In a worm gearbox the wheel's bronze rim must drive a customer's shaft. This part links them and turns in two bearings. Positions are from the wheel's middle and alike on both sides unless noted.

- Rim: bore 62 mm, web from -5 to +5 mm, eight 6.6 mm holes on a 75 mm circle. M6 x 20 screws enter from the minus side. On the plus side the rim leaves an 89 mm recess.
- Bearings: 40 mm bore, from 32.5 to 47.5 mm; inner ring 49 mm outside.
- Seal lips on 40 mm diameter, between 49 and 56 mm; shaft ends at 60 mm.
- Customer's shaft: 25 mm with an 8 mm key, from either end and right through.
- 125 Nm running, 223 Nm peak; 7,000 N sideways at one end, briefly.
- 22 rpm in oil.
- Quantity: 20,000 a year.

Hub and shaft are one piece, so torque crosses no joint between them. Ductile iron suits that stepped shape: it is sand cast round a core, then turned, broached and ground.

The rim is shrunk onto a 62.07 mm seat, 0.07 mm tight, against an 87 mm flange. Heating it by 150 °C opens its bore by about 0.17 mm, so it slides on. The flange is 10 mm thick and threaded right through, which uses all the thread the 20 mm screws offer.

Shoulders 48 mm across stop the bearings. The seal tracks outside them are 39.9 mm, so each bearing slides freely to its ground seat.

The bore is finished to 25 H7 only over 38 mm at each end. Between, it stays cored at 34 mm, clear of the keyway, which saves reaming and broaching. At the seal track, taking the bore as wide as the keyway's corners (32.6 mm), 223 Nm gives about 32 MPa of shear. The side load acts 20 mm from the bearing's middle and adds about 40 MPa of bending.

The part in FreeCAD (millimetres):

```python
"""Hollow shaft. The wheel's hub and the output shaft in one iron casting; bore 25 H7."""

import FreeCAD as App
import Part
from FreeCAD import Vector
from math import cos, radians, sin

CHAMFER = 0.5
BEARING = (40, 68, 15, 49)
JOURNAL_R = BEARING[0] / 2
SHIM = 0.5
BEARING_FIT = 0.005
PRESS_FIT = 0.035
KEY_WIDTH = 8
KEY_DEPTH = 3.3
SHOULDER = 32.5
SHAFT_END = 60
BORE_R = 12.5
SEAT_FLOOR = SHOULDER + BEARING[2] + SHIM
HUB_R, HUB_FLANGE_R, HUB_FLANGE_END, HUB_NECK_R, FIT_LENGTH, BORE_RELIEF_R = 31, 43.5, 15, 24, 38, 17
RIM_WEB = 5
RIM_SCREW_R = 37.5
RIM_SCREWS = 8
TRACK_R = JOURNAL_R - 0.05  # seal tracks 40 h11, which the bearings pass freely


def polar(r, angle):
    return r * cos(radians(angle)), r * sin(radians(angle))


def bolt_circle(r, count, start=0.0):
    return [polar(r, start + 360 * k / count) for k in range(count)]


RIM_HOLES = bolt_circle(RIM_SCREW_R, RIM_SCREWS)


def turned(corners):
    """Revolves corners (r, z) about the Z axis."""
    points = [Vector(-r, 0, z) for r, z in corners]
    section = Part.Face(Part.makePolygon(points + points[:1]))
    return section.revolve(Vector(0, 0, 0), Vector(0, 0, 1), 360)


def keyway(width, reach, z0, z1):
    return Part.makeBox(reach, width, z1 - z0, Vector(0, -width / 2, z0))


journal, hub, relief = JOURNAL_R + BEARING_FIT, HUB_R + PRESS_FIT, SHAFT_END - FIT_LENGTH
end = [(HUB_NECK_R, SHOULDER), (journal, SHOULDER), (journal, SEAT_FLOOR), (TRACK_R, SEAT_FLOOR),
       (TRACK_R, SHAFT_END - 1.5), (TRACK_R - 0.7, SHAFT_END),
       (BORE_R + CHAMFER, SHAFT_END), (BORE_R, SHAFT_END - CHAMFER), (BORE_R, relief), (BORE_RELIEF_R, relief - 4.5)]
shaft = turned([(HUB_NECK_R, -RIM_WEB), (hub - 0.5, -RIM_WEB), (hub, 1 - RIM_WEB), (hub, RIM_WEB), (HUB_FLANGE_R, RIM_WEB),
                (HUB_FLANGE_R, HUB_FLANGE_END), (HUB_NECK_R, HUB_FLANGE_END), *end, *[(r, -z) for r, z in reversed(end)]])
shaft = shaft.cut(keyway(KEY_WIDTH, BORE_R + KEY_DEPTH, -SHAFT_END, SHAFT_END))
for x, y in RIM_HOLES:
    shaft = shaft.cut(Part.makeCylinder(3, 2 * SHAFT_END, Vector(x, y, -SHAFT_END)))  # M6

result = shaft.removeSplitter()
Part.show(result)
```
